A small circuit board rides in the open corner of a moving beam's hanger, above a motor. Close that corner against drips and fingers. Datum: the hanger's outer side face (x inward), the beam's front face (y backward), the motor's axis (z up).

- The hanger's front plate is 2.5 mm thick; its side flange reaches back to y 26.8 and has M3 threads at y 22.3, z 36.2 and 52.2.
- The board and its plugs fill x 5 to 12.6, z 22 to 66.
- A block stands inward from x 15.8.
- The motor's plastic housing is open at the back, y 28: a square of 40.2 mm about the axis, which is at x 13.2. Its top ridge ends at z 22.7. From x 23.5 inward a rod block stands in it, 26 mm high about the axis; 5.3 mm stay open above and below the block.
- The arm above starts at z 68.2.
- When parked, a wall stands at y 30.5.

No load but handling. It is in plain sight, and comes off for service. 600 a year.

Only 2.5 mm lie between the housing's open end and the parked wall, so the cover has to be thin. I take 1.2 mm aluminium, cut by laser, bent and painted; its back face ends at y 29.3 and leaves 1.2 mm.

Above the motor it is a channel. The inner leg runs forward to 0.2 mm behind the hanger's front plate and closes the side toward the tubes. Its outer face is at x 15.5, 0.3 mm from the block and clear of the plugs. The outer leg is only 9.8 mm deep: it laps over the side flange and has the two screw holes. Two screws free the whole cover.

Both legs start at z 23, just over the housing's ridge. Below them the back goes on as a flat plate, 40.2 mm high and 30.4 mm wide, which shuts the housing's open end as far as the rod block. The 5.3 mm above and below that block stay open: too narrow for a finger, and under the housing's roof. The top stops 1.5 mm under the arm.

The part in CadQuery (millimetres):

```python
"""Board cover. Drawn in the whole product's coordinates: the brief's datum lies at x -136, y -4, z 146.8, and the axes point the same way."""

import cadquery as cq

THIN = 1.2
HEAVY = 2.5
ARM_LOW = 215
BEAM_FRONT = -4
BEAM_BACK = 24
BEAM_IN = BEAM_FRONT + HEAVY
HANGER_OUT = 136
HANGER_FLANGE_TOP = ARM_LOW - 1.5
X_MOTOR_X = -122.8
X_BELT_Z = 146.8
END_BLOCK_X = -98.5
END_BLOCK = (14, 11.5, 26)
HOUSING = 40.2
HOUSING_RIDGE = (18.8, 2.6, 51)
BOARD_COVER_IN, BOARD_COVER_LIP, BOARD_COVER_SCREWS = 120.5, 15.5, [(18.3, z) for z in (183, 199)]  # closes the left hanger round the board

BOARD_COVER_X, BOARD_COVER_BACK = (-HANGER_OUT - THIN, -BOARD_COVER_IN), BEAM_BACK + 0.1 + THIN
BOARD_COVER_Z = (X_BELT_Z + HOUSING / 2 + HOUSING_RIDGE[1] + 0.3, HANGER_FLANGE_TOP)

# Closes the left hanger's back and inner side; its back reaches down over the open end of the motor's housing
t, back, (outer, inner), (low, top), plate = THIN, BOARD_COVER_BACK, BOARD_COVER_X, BOARD_COVER_Z, (X_MOTOR_X - HOUSING / 2, END_BLOCK_X - END_BLOCK[0])

# The bent channel: short lip on the outer side, full flange on the inner side
channel = (
    cq.Workplane("XY", origin=(0, 0, low))
    .moveTo(outer, BOARD_COVER_LIP)
    .lineTo(outer, back - 2 * t)
    .tangentArcPoint((outer + 2 * t, back), relative=False)
    .lineTo(inner - 2 * t, back)
    .tangentArcPoint((inner, back - 2 * t), relative=False)
    .lineTo(inner, BEAM_IN + 0.2)
    .lineTo(inner - t, BEAM_IN + 0.2)
    .lineTo(inner - t, back - 2 * t)
    .tangentArcPoint((inner - 2 * t, back - t), relative=False)
    .lineTo(outer + 2 * t, back - t)
    .tangentArcPoint((outer + t, back - 2 * t), relative=False)
    .lineTo(outer + t, BOARD_COVER_LIP)
    .close()
    .extrude(top - low)
)

# The neck between the channel and the plate over the housing
neck = (
    cq.Workplane("XZ", origin=((outer + inner) / 2, back, (X_BELT_Z + low) / 2))
    .rect(inner - outer - 4 * t, low - X_BELT_Z)
    .extrude(t)
)

housing_plate = (
    cq.Workplane("XZ", origin=(sum(plate) / 2, back, X_BELT_Z))
    .rect(plate[1] - plate[0], HOUSING)
    .extrude(t)
    .edges("|Y")
    .fillet(1.8)
)

screw_holes = (
    cq.Workplane("YZ", origin=(outer, 0, 0))
    .pushPoints(BOARD_COVER_SCREWS)
    .circle(3.2 / 2)
    .extrude(t)
)

result = channel.union(neck).union(housing_plate).cut(screw_holes)
```
